Inside a racing damper, this disc separates the oil above and below and carries the valves. It runs in a 44 mm honed bore at up to 1.5 m/s and sees a 3 MPa difference either way. It is clamped on a 12.7 mm neck. Against each face lies a stack of flat steel shims, 38.1 mm across at the disc and clamped over the inner 16 mm; each stack must shut oil off one way and let it through the other. Compression needs the freer passage, because pressure lost there makes the oil behind the disc cavitate. A bought PTFE band, 44 mm outside, 6.1 mm wide and 1.5 mm thick, seals the rim with an O-ring of 1.5 mm cord beneath it. Yearly need: 1,200.

I turn it from 7075 bar, 43.2 mm across and 13.5 mm thick, so only the band touches the bore. Nine straight 7 mm ports sit on a 29 mm circle, six for compression and three for rebound.

Each port is shut by shims on one face. On the other, an open channel 7.5 mm wide and 3 mm deep leads oil in from the rim beneath the shims that lie there. Channels open at the rim can be milled in one pass, and the shim seats are lapped after the ports are drilled.

The ports' outer edge is at 36 mm diameter, so the widest shims overlap it by about 1 mm. The O-ring's groove leaves its cord squeezed by 17 %. The tightest place is between channel floor and band groove, where only 0.6 mm of metal remains.

The part in CadQuery (millimetres):

```python
"""Piston."""

import cadquery as cq

BORE = 44  # honed
CORD_W = 2.2
PISTON_D, PISTON_H, PISTON_EDGE, PISTON_PCD, PISTON_PORT = 43.2, 13.5, 0.4, 29, 7
CHANNEL_W, CHANNEL_DEPTH, HUB_BORE = 7.5, 3, 12.75
REBOUND_PORTS = range(0, 360, 120)
COMPRESSION_PORTS = [a + step for a in REBOUND_PORTS for step in (40, 80)]
BAND_GROOVE = 6.3
BAND_ROOT = 40.9
ENERGISER_ROOT = 38.5


def groove(inner, outer, z, width):
    """A ring groove centred on z, to be cut."""
    return (
        cq.Workplane("XY", origin=(0, 0, z))
        .circle(outer / 2)
        .circle(inner / 2)
        .extrude(width / 2, both=True)
    )


def ported_disc(d, height, edge, pcd, port_d, width, depth, fed_from_above, fed_from_below):
    """A valve disc: each port is fed by an open channel in one face and shut by shims on the other."""
    disc = (
        cq.Workplane("XY")
        .circle(d / 2)
        .extrude(height)
        .edges("%CIRCLE")
        .chamfer(edge)
        .faces(">Z")
        .workplane(origin=(0, 0, height))
        .hole(HUB_BORE)
    )
    port = cq.Workplane("XY").center(pcd / 2, 0).circle(port_d / 2).extrude(height)
    for angles, z in ((fed_from_above, height), (fed_from_below, 0)):
        channel = (
            cq.Workplane("XY", origin=(0, 0, z))
            .center(d / 2, 0)
            .slot2D(d - pcd + width, width)
            .extrude(depth, both=True)
        )
        for a in angles:
            disc = disc.cut(channel.union(port).rotate((0, 0, 0), (0, 0, 1), a))
    return disc


result = (
    ported_disc(PISTON_D, PISTON_H, PISTON_EDGE, PISTON_PCD, PISTON_PORT, CHANNEL_W, CHANNEL_DEPTH,
                COMPRESSION_PORTS, REBOUND_PORTS)
    .cut(groove(BAND_ROOT, BORE, PISTON_H / 2, BAND_GROOVE))
    .cut(groove(ENERGISER_ROOT, BORE, PISTON_H / 2, CORD_W))
)
```
